Behind the battery of a mobile robot, a door must keep the 7.8 kg pack in place, carry the 0.42 kg motor driver and come off from the rear for a battery change. All places are from the robot's centre line and the ground: the bay lies between a floor at 71 mm and a deck at 249.5 mm; the battery is 160 mm wide, from 73 to 238 mm high, with its sockets within x = ±32, from 205 to 219 mm. Two hexagonal posts, 14 mm across flats, have M4 threads at x = ±93, heights 101 and 219 mm. The bay's roof ends in two tabs at x = ±25, 20 mm wide and 1.5 mm thick, undersides at 239 mm, which need support. The driver's plate is 150 × 97 mm, with M4 fixings at x = ±70, heights 113 and 173 mm. Hard braking reaches 1.8 m/s²; 150 doors a year.

Braking in reverse pushes the pack against the door with only 7.8 × 1.8 = 14 N, so a flat sheet is enough. I laser-cut it from 1.5 mm DC01 and zinc plate it. There are no bends.

At 204 mm wide it covers both posts. It stands from 74 to 248.5 mm high, clear of floor and deck. Four 4.5 mm holes take the post screws from behind. Four 4 mm holes take pressed-in studs, so the driver's nuts also go on from behind.

An 80 × 24 mm window at 212 mm lets the battery plugs through. Its lower edge, at 200 mm, is 8.5 mm above the driver. Two slots of 21 × 2.1 mm hold the roof's tabs and leave 7.4 mm of sheet above them.

CAD program (build123d, mm):

```python
"""Battery door. Screwed to two posts from behind, and carries the driver; without it the battery slides out to the rear. y is the height over the ground."""

from build123d import *

SKIRT_Z = 66
BASE_TOP = 257
BASE_T = 1.5
PLATE_T = 6
CLEAR = {3: 3.4, 4: 4.5, 5: 5.5, 6: 6.6, 8: 9}  # clearance holes, ISO 273
FLOOR_T = 5
DOOR_POST_X = 93
DOOR_SCREW_Z = (101, 219)
BATTERY = (160, 215, 165)
BATTERY_PLUG_Z = 212
BATTERY_PLAY = 1
PAD_T = 2
GUARD_TAB = (25, 20)
DOOR_W = 204
DRIVER_Z = 143
DRIVER_SCREW = (70, 30)
FLOOR_Z = SKIRT_Z + FLOOR_T
CHASSIS_Z = BASE_TOP - BASE_T
UNDER_Z = CHASSIS_Z - PLATE_T
BATTERY_Z = FLOOR_Z + PAD_T
GUARD_H = PAD_T + BATTERY[2] + BATTERY_PLAY
SIDES = (-1, 1)
UP = (Align.CENTER, Align.CENTER, Align.MIN)


def pair(x, y):
    return [(s * x, y) for s in SIDES]


def four(x, y, about=(0, 0)):
    return [(about[0] + s * x, about[1] + t * y) for s in SIDES for t in SIDES]


DOOR_SCREWS = [p for z in DOOR_SCREW_Z for p in pair(DOOR_POST_X, z)]

with BuildPart() as door:
    with BuildSketch():
        with Locations((0, BATTERY_Z + 1)):
            RectangleRounded(DOOR_W, UNDER_Z - BATTERY_Z - 2, 4, align=UP[1:])
        with Locations((0, BATTERY_PLUG_Z)):
            RectangleRounded(80, 24, 4, mode=Mode.SUBTRACT)
        with Locations(*pair(GUARD_TAB[0], FLOOR_Z + GUARD_H + BASE_T / 2 + 0.3)):
            Rectangle(GUARD_TAB[1] + 1, BASE_T + 0.6, mode=Mode.SUBTRACT)
        for places, d in ((four(*DRIVER_SCREW, (0, DRIVER_Z)), 4), (DOOR_SCREWS, CLEAR[4])):
            with Locations(*places):
                Circle(d / 2, mode=Mode.SUBTRACT)
    extrude(amount=BASE_T)

result = door.part
```
